Design the moving platform that joins six rods to the hot end of a delta printer. Build quantity is 1,500 a year.

Datum: head axis, in the plane of the six rod balls, z up. The balls come in pairs facing 90°, 210° and 330° from x. In each pair they are 49 apart, 24.5 from the axis measured along that direction, and 10 wide, on M3 screws parallel to the pair. A pair can pull with 141 N.

The hot end, 0.1 kg, has a groove 9 in diameter from z = 5.5 to 7.5. Above it is a 16 mm collar, below it a 25 mm flange with M2 threads at x = ±10.2. It must be removable without dismantling it.

A 5 mm cable loom rises 26.5 from the axis at 30° and needs strain relief. Every gram here is accelerated.

The hot end hangs by a 2 mm groove, so the platform must be thin there, yet stiff at six joints. Steel of 1.5 mm, laser-cut, bent and powder coated, does both; coated it is about 1.6 mm and enters the groove.

The plate has three arms. A keyhole lets the hot end in: its 16 mm collar passes a 17 mm hole, and the groove then slides along a 9.5 mm slot to the centre. Two 2.4 mm holes take the M2 screws that keep it there.

The keyhole leaves only 17 mm of its arm's 34 mm width, and that sets the grade of the sheet. With the rods at their flattest, 18° above horizontal, the pair's 141 N is 134 N outward, 6.25 mm below the middle of the sheet, and 44 N upward, 13.5 mm beyond the keyhole's centre. That makes 1,430 N mm, or about 225 MPa in bending, while DC01 may yield from 140 MPa: a jammed head could bend an arm of it for good. The sheet is therefore S355MC, which yields at 355 MPa or more. It is hot-rolled, so it is ordered pickled, for the powder coat to hold. Such sheet can be about 0.2 mm thicker or thinner: at 1.7 mm it still enters the 2 mm groove when coated, and at 1.3 mm the stress is about 300 MPa.

The balls lie 5.5 mm below the plate, so each arm has two ears bent down. Their outer faces are 39 mm apart, which is 49 − 10, and the balls bear on them from outside. The ears are rounded to 4 mm about 3.2 mm holes.

A 3 mm hole between two arms, at 30°, takes a cable tie for the loom.

The model, in build123d:

```python
"""Effector. The plate's underside lies on z = 0, and its six ears point down."""

from build123d import *

TOWER_ANGLES = {"A": 120, "B": 240, "C": 0}
STEEL = 1.5  # S355MC, pickled: DC01 could yield beside the keyhole
BEND_R = 1
M2_CLEAR = 2.4
M3_CLOSE = 3.2
ROD_SPACING = 49
BALL_W = 10
HEAD_BALL_Y, EFFECTOR_UNDER, EFFECTOR_REACH, EAR_ROOT, EAR_R = 24.5, 5.5, 25, 14, 4
EAR_FACE = (ROD_SPACING - BALL_W) / 2
EFFECTOR_FLAT = EAR_FACE - STEEL - BEND_R
KEYHOLE_D, KEYHOLE_AT, KEYHOLE_SLOT, SINK_SCREW = 17, 11, 9.5, 10.2
TIE_HOLE = 3
TIE_HOLE_AT = 16.5
LOOM_SIDE = Rot(0, 0, 30)


def both(x, y):
    return [(-x, y), (x, y)]


def bend_section():
    """A right-angled bend about the origin, in the quarter of +x and +y."""
    with BuildSketch() as section:
        Circle(BEND_R + STEEL)
        Circle(BEND_R, mode=Mode.SUBTRACT)
        Rectangle(2 * STEEL + BEND_R, 2 * STEEL + BEND_R, align=Align.MIN, mode=Mode.INTERSECT)
    return section.sketch


def effector_web():
    with BuildSketch() as web:
        with PolarLocations(0, 3):
            Rectangle(2 * EFFECTOR_FLAT, EFFECTOR_REACH, align=(Align.CENTER, Align.MIN))
        with Locations((0, KEYHOLE_AT)):
            Circle(KEYHOLE_D / 2, mode=Mode.SUBTRACT)
        SlotCenterPoint((0, KEYHOLE_AT / 2), (0, 0), KEYHOLE_SLOT, mode=Mode.SUBTRACT)
        with Locations(*both(SINK_SCREW, 0)):
            Circle(M2_CLEAR / 2, mode=Mode.SUBTRACT)
        with Locations(LOOM_SIDE * Pos(TIE_HOLE_AT, 0)):
            Circle(TIE_HOLE / 2, mode=Mode.SUBTRACT)  # for the tie that relieves the loom
    return web.sketch


def effector_ear():
    """x runs outward from the head's axis, y down from the bend."""
    drop = EFFECTOR_UNDER - BEND_R
    with BuildSketch() as ear:
        with BuildLine():
            Polyline((HEAD_BALL_Y - EAR_R, drop + EAR_R), (EAR_ROOT + 2.5, drop + EAR_R / 2), (EAR_ROOT, 0), (EFFECTOR_REACH, 0), (HEAD_BALL_Y + EAR_R, drop - 1.5), (HEAD_BALL_Y + EAR_R, drop))
            RadiusArc((HEAD_BALL_Y + EAR_R, drop), (HEAD_BALL_Y, drop + EAR_R), -EAR_R)
            Line((HEAD_BALL_Y, drop + EAR_R), (HEAD_BALL_Y - EAR_R, drop + EAR_R))
        make_face()
        with Locations((HEAD_BALL_Y, drop)):
            Circle(M3_CLOSE / 2, mode=Mode.SUBTRACT)
    return ear.sketch


with BuildPart() as effector:
    extrude(effector_web(), STEEL)
    for angle in TOWER_ANGLES.values():
        for side in (-1, 1):
            bend = Plane((side * EFFECTOR_FLAT, (EAR_ROOT + EFFECTOR_REACH) / 2, -BEND_R), x_dir=(side, 0, 0), z_dir=(0, -side, 0))
            extrude(Rot(0, 0, angle) * (bend * bend_section()), (EFFECTOR_REACH - EAR_ROOT) / 2, both=True)
            wall = Plane((side * (EAR_FACE - STEEL / 2), 0, -BEND_R), x_dir=(0, 1, 0), z_dir=(-1, 0, 0))
            extrude(Rot(0, 0, angle) * (wall * effector_ear()), STEEL / 2, both=True)

result = effector.part
```
